Motor cables run along the outside of a robot's upper arm and must be shielded from spatter and knocks.

Datum: the shoulder axis for lengths (z), the arm's middle line for widths (x), and the pad face under the cleats for heights.

- Two plastic cleats grip the cables at z 212 and 606. Each is 69 mm wide, 57 high and 24 thick.
- Each cleat has two M6 inserts at 7 mm beyond its middle: one in the top at x -20, one in the +x side at height 18. The inserts sit in plastic and don't touch the arm.
- Among the cables are 200 V motor wires with one layer of insulation, loose in a sleeve. The arm itself is earthed.
- The arm's surface between the cleats lies up to 3 mm above the pads. Its paint must not be rubbed.
- Cover at least z 135 to 670. Conduits leave through clamps at z 96 and 710 and must stay free.
- The arm swings at up to 175°/s; no rattling.
- The cover comes off for cable work. 300 a year.

The cleats already give a 69 × 57 mm block at two places, so the cover can be a channel that drops over them. I fold it from 1.5 mm DC01 sheet with two bends. Steel shrugs off spatter that would mark plastic, and the two legs make thin sheet stiff over the 394 mm between cleats.

Inside width is 69 mm, the cleats' own, so they steady the legs. The legs are 54 mm deep outside and end at least 1.5 mm above the arm, clear of the paint. The channel runs from z 124 to 682, which covers the cables and leaves the conduit clamps alone.

Four 7 mm holes take M6 screws, one through the top and one through the side at each cleat. Fixed in two directions, the channel can't lift or shake sideways. Outer corners have an 8 mm radius because hands reach past them. The piece is deburred by hand and powder coated.

The cover is held only in plastic and stands clear of the arm, so without an earth of its own a chafed wire could put 200 V on steel that hands touch. A 5.5 mm hole in the top at x 20, z 340 is there for that earth, and 14 mm round it is masked from the powder inside. An M5 × 12 screw, head outside, holds a contact washer, the ring of a green-yellow lead of 2.5 mm² and a nut. The lead is 200 mm long, so the cover lifts off the cleats before the lead is undone at the arm. I ask the arm's designer for an M5 thread for this lead alone at x 20, z 370, in a 16 mm spot face that is level with the pads and left bare.

The part in CadQuery (millimetres):

```python
"""Cable cover, lying on its +x leg.

Here x is the height above that leg's free edge, which is 4.5 above the pads; y is the brief's z, from the shoulder axis;
z runs across the arm toward the brief's -x, from the leg's outer face at the brief's x 36.
"""

import cadquery as cq

ARM_FACE = -160
ARM_CLEATS = (212, 606)
CLEAT_WIDE, CLEAT_HIGH = 69, 57
CHANNEL_Z, CHANNEL_THICK, CHANNEL_LEG = (124, 682), 1.5, 54
CLEAT_SIDE_SCREW, CLEAT_TOP_SCREW = 18, -20
EARTH_AT, EARTH_HOLE = (20, 340), 5.5  # the brief's x and z, for an M5 screw; 14 round it stays free of powder inside

CHANNEL_WIDE, CHANNEL_TOP = CLEAT_WIDE + 2 * CHANNEL_THICK, ARM_FACE - CLEAT_HIGH - CHANNEL_THICK
CHANNEL_LONG = CHANNEL_Z[1] - CHANNEL_Z[0]
CHANNEL_SCREWS_Z = [z + 7 for z in ARM_CLEATS]
SIDE_SCREW_X = CHANNEL_TOP + CHANNEL_LEG - ARM_FACE + CLEAT_SIDE_SCREW

# The channel: square folds whose inner radius is the thickness
inside = (
    cq.Workplane("XY")
    .box(CHANNEL_LEG - CHANNEL_THICK, CHANNEL_LONG, CLEAT_WIDE, centered=False)
    .edges("|Y and >X")
    .fillet(CHANNEL_THICK)
    .translate((0, CHANNEL_Z[0], CHANNEL_THICK))
)
cover = (
    cq.Workplane("XY")
    .box(CHANNEL_LEG, CHANNEL_LONG, CHANNEL_WIDE, centered=False)
    .edges("|Y and >X")
    .fillet(2 * CHANNEL_THICK)
    .translate((0, CHANNEL_Z[0], 0))
    .cut(inside)
)

# Round corners at the free ends of both legs
cover = cover.edges("|Z and <X").fillet(8)

# Cleat screws in the +x leg
side_holes = (
    cq.Workplane("XY")
    .pushPoints([(SIDE_SCREW_X, z) for z in CHANNEL_SCREWS_Z])
    .circle(7 / 2)
    .extrude(CHANNEL_THICK)
)

# Cleat screws and earth screw in the web
web = cq.Workplane("YZ", origin=(CHANNEL_LEG - CHANNEL_THICK, 0, 0))
top_holes = (
    web.pushPoints([(z, CHANNEL_WIDE / 2 - CLEAT_TOP_SCREW) for z in CHANNEL_SCREWS_Z])
    .circle(7 / 2)
    .extrude(CHANNEL_THICK)
)
earth_hole = (
    web.pushPoints([(EARTH_AT[1], CHANNEL_WIDE / 2 - EARTH_AT[0])])
    .circle(EARTH_HOLE / 2)
    .extrude(CHANNEL_THICK)
)

result = cover.cut(side_holes).cut(top_holes).cut(earth_hole)
```
